Between the optics of a laser deposition head and its nozzle, six bare beams cross open air, and this part encloses them against spatter, dust and fingers. The datum is the lower end of the head's round snout, 50 mm across. Above it the head has a rim 182.6 mm in diameter, from 102 to 112 mm, with three M3 threads pointing outward at 107 mm, evenly spaced. The beams slope at 25° to the axis and meet 26 mm below the datum. A gas nozzle with a 50 mm shoulder is screwed against the snout's end, and must come off with this part in place. Argon enters the enclosed room from the head above and leaves by six holes in the snout, down to the gas nozzle, so this part must hold it in too. Molten metal lies close below. 1,200 a year.

The space to enclose is a cone round a cone, open at both ends. That is a spun shape, and at 1,200 a year a former costs far less than press tools. Stainless steel 304 spins well and stands the heat and spatter. It is blackened to throw back less stray light.

The sheet is 1.5 mm. A straight band at the top, 186 mm outside, slips over the rim with 0.2 mm to spare all round and takes the three M3 screws. From there two cones lead down to a small flat floor, with 3.5 mm radii inside the bends. The beams are only some 32 mm from the axis where the wall is 60 mm out, so they pass well clear.

The floor has a 50.4 mm hole that closes round the snout. It ends 1 mm above the snout's end, so the gas nozzle seats on the snout and never on the sheet, and it unscrews without moving the guard. As drawn, though, the part doesn't hold the argon in: the 0.2 mm gaps at rim and snout open 115 and 32 mm², against 170 mm² in the snout's six 6 mm holes. The floor's hole must be turned to 50.1 mm, true to the band, which leaves 8 mm² there, and a bead of heat-resistant silicone must close the band's top edge against the rim, cured before the laser is lit. A little argon still leaks at the snout, so its flow is set with the guard in place.

The model, in FreeCAD:

```python
"""Nozzle guard. Z runs up the head's axis, and the snout's lower end is at z = -212."""

import math
import FreeCAD as App
import Part
from FreeCAD import Vector

CLEARANCE = {3: 3.4, 4: 4.5, 5: 5.5, 6: 6.6, 8: 9, 10: 11, 12: 13.5, 16: 18.5}
NOZZLE_Z = -232
GUARD_D, GUARD_TOP = 186, -100


def outline(corners):
    """A face bounded by straight lines, with a tangent arc at each corner that has a radius."""
    points, ends, edges = [Vector(c[0], 0, c[1]) for c in corners], [], []
    for k, (p, (_, _, radius)) in enumerate(zip(points, corners)):
        if not radius:
            ends.append((p,))
            continue
        a, b = (points[k - 1] - p).normalize(), (points[(k + 1) % len(points)] - p).normalize()
        half = a.getAngle(b) / 2
        run = radius / math.tan(half)
        ends.append((p + a * run, p + (a + b).normalize() * (radius / math.sin(half) - radius), p + b * run))
    for before, here in zip(ends[-1:] + ends, ends):
        if (here[0] - before[-1]).Length > 1e-6:
            edges.append(Part.makeLine(before[-1], here[0]))
        if here[1:]:
            edges.append(Part.Arc(*here).toShape())
    return Part.Face(Part.Wire(edges))


def folded(line, thick, radius=0):
    """The section of a sheet bent along a line, which lies on its right; the inside radius is one thickness unless given."""
    points = [Vector(x, y, 0) for x, y in line]
    ways = [(b - a).normalize() for a, b in zip(points, points[1:])]
    near, far, radius = [], [], radius or thick
    for p, a, b in zip(points, ways[:1] + ways, ways + ways[-1:]):
        q, hand = p + Vector(-a.y - b.y, a.x + b.x, 0) * (thick / (1 + a.dot(b))), a.cross(b).z
        radii = (0, 0) if abs(hand) < 1e-6 else (radius + thick, radius) if hand > 0 else (radius, radius + thick)
        near.append((p.x, p.y, radii[0]))
        far.append((q.x, q.y, radii[1]))
    return near + far[::-1]


GUARD_WALL = 1.5
GUARD_BAND = 12
SNOUT_D = 50
SNOUT_END = NOZZLE_Z + 20
GUARD_FLOOR, GAS_HOLE, GUARD_BEND = SNOUT_END + 1, SNOUT_D + 0.4, 3.5
GUARD_LINE = [(GAS_HOLE / 2, GUARD_FLOOR), (29, GUARD_FLOOR), (60, -170), (GUARD_D / 2, GUARD_TOP - GUARD_BAND), (GUARD_D / 2, GUARD_TOP)]
profile = folded(GUARD_LINE, GUARD_WALL, GUARD_BEND)

piece = outline(profile).revolve(Vector(0, 0, 0), Vector(0, 0, 1), 360)

# screw holes
hole = Part.makeCylinder(CLEARANCE[3] / 2, GUARD_WALL + 2, Vector(GUARD_D / 2 - GUARD_WALL - 1, 0, GUARD_TOP - 5), Vector(1, 0, 0))
cuts = [hole.rotated(Vector(0, 0, 0), Vector(0, 0, 1), angle) for angle in (0, 120, 240)]

result = piece.cut(cuts)
Part.show(result)
```
